- Connects the neutral wire to the wide blade of a plug in a wall receptacle, at 15 A.
- All positions are from the centre of the housing's back: x right, y up, z forward.
- Wire: #8-32 screw along x at y -16, z 6.3, its head seated at x -15.4, tightened to 1.2 N m.
- Housing: a seat for 0.76 mm plate between a floor at z 1.7 and stops at z 11.3; a pocket from x -15.4 to -0.6 and y -22.4 to -6.9.
- Blade: 1.40 to 1.52 mm thick, entering along z, centred on x -6.35, y -16.6, its tip at z 8.6. The housing's ribs end at z 22.4.
- Grip: a plug with two 1.40 mm blades must resist 13 N, half of it here.
- Quantity: 500,000 a year.

The pocket is only 15.5 mm long, yet the grip must survive thick blades and still hold thin ones. That calls for a soft spring in a small space.

Two leaves, 5.5 mm wide, stand 0.33 mm apart at the throat. A 1.52 mm blade spreads them by 1.2 mm, about 1.0 mm of it at the inner leaf. With 8.1 mm of free length and a rigid root that leaf would reach about 1,900 MPa, and hard brass yields at 435. So I carry them on a band that leaves the screw plate at y -21.9, runs up the pocket and turns back in a loop with 1.4 mm inside radii. The band twists and opens with the leaves.

Each leaf then presses a 1.40 mm blade with an estimated 15.5 N. At a friction of 0.25 that holds 7.8 N per blade, still to be tested.

Plate, band and leaves are one 0.76 mm C260 stamping. A 0.9 mm collar gives the wire screw two full threads.

CAD program (CadQuery, mm):

```python
"""Neutral terminal."""

import cadquery as cq

BLADE_Y = -16.6
NO8_D = 4.17
FLOOR = 1.7
BRASS_T, BRASS_R = 0.76, 0.9  # 0.030 in strip, hard temper H04 (yield 435 MPa); with its collar it holds two full threads
PLATE_X = 15.4  # outer face of the screw plates
PLATE_IN = 8.9
PLATE_Z = 11.2
SCREW_Y, SCREW_Z = 16, 6.3
COLLAR = 0.9
RETURN_Y, LOOP_Y, LOOP_R = -21.9, -8.2, 1.4  # band that carries a blade clip; its loop is most of the clip's spring
LEAF_W, LEAF_ROOT_R, LEAF_HEEL_R = 5.5, 3, 1.2
OUTER_LEAF = [(8.3, PLATE_Z), (8.3, 14.7), (7.25, 19.3), (8.4, 21.9)]
INNER_LEAF = [(3.8, PLATE_Z), (3.8, 14.7), (6.45, 19.3), (4.7, 21.9)]
PLATE_MID, PLATE_BACK = PLATE_X - BRASS_T / 2, PLATE_X - BRASS_T
BAND_LINE = [(PLATE_MID, -PLATE_IN), (PLATE_MID, RETURN_Y), (OUTER_LEAF[0][0], RETURN_Y), (OUTER_LEAF[0][0], LOOP_Y),
             (INNER_LEAF[0][0], LOOP_Y), (INNER_LEAF[0][0], BLADE_Y - LEAF_W / 2)]
BAND_RADII = [BRASS_R, BRASS_R, LOOP_R, LOOP_R]


def strip(line, thickness=BRASS_T, radius=BRASS_R):
    """Section of a strip that is bent along a centre line, with one inside radius or a list of them."""
    radii = radius if isinstance(radius, list) else [radius] * (len(line) - 2)
    points = [cq.Vector(*p) for p in line]
    normals = [(b - a).normalized().cross(cq.Vector(0, 0, -1)) for a, b in zip(points, points[1:])]
    mitres = [(m + n) * (thickness / 2 / (1 + m.dot(n)))
              for m, n in zip(normals[:1] + normals, normals + normals[-1:])]
    left = [(p + m).toTuple() for p, m in zip(points, mitres)]
    right = [(p - m).toTuple() for p, m in zip(points, mitres)]
    section = cq.Sketch().polygon(left + right[::-1] + left[:1])
    for i, r in enumerate(radii, 1):
        turns_left = normals[i - 1].cross(normals[i]).z > 0
        inside, outside = (left[i], right[i]) if turns_left else (right[i], left[i])
        for corner, corner_r in ((inside, r), (outside, r + thickness)):
            section = section.vertices(cq.selectors.NearestToPointSelector(corner)).fillet(corner_r).reset()
    return section


def blade_terminal():  # screw plate, band and blade clip of the right-hand side
    band = (
        cq.Workplane("XY", origin=(0, 0, FLOOR))
        .placeSketch(strip(BAND_LINE, radius=BAND_RADII))
        .extrude(PLATE_Z - FLOOR)
    )
    leaves = (
        cq.Workplane("XZ", origin=(0, BLADE_Y + LEAF_W / 2, 0))
        .placeSketch(strip(OUTER_LEAF), strip(INNER_LEAF))
        .extrude(LEAF_W)
    )
    terminal = band.union(leaves)
    for y, radius in ((BLADE_Y + LEAF_W / 2, LEAF_ROOT_R), (BLADE_Y - LEAF_W / 2, LEAF_HEEL_R)):
        corner = cq.selectors.BoxSelector((0, y - 0.01, PLATE_Z - 0.01), (PLATE_X, y + 0.01, PLATE_Z + 0.01))
        terminal = terminal.edges("|X").edges(corner).fillet(radius)

    # collar and #8-32 hole in the screw plate
    collar = (
        cq.Workplane("YZ", origin=(PLATE_BACK, -SCREW_Y, SCREW_Z))
        .circle((NO8_D + BRASS_T) / 2)
        .extrude(-COLLAR)
    )
    thread = (
        cq.Workplane("YZ", origin=(PLATE_X, -SCREW_Y, SCREW_Z))
        .circle(NO8_D / 2)
        .extrude(-(BRASS_T + COLLAR))
    )
    return terminal.union(collar).cut(thread)


result = blade_terminal().mirror("YZ")
```
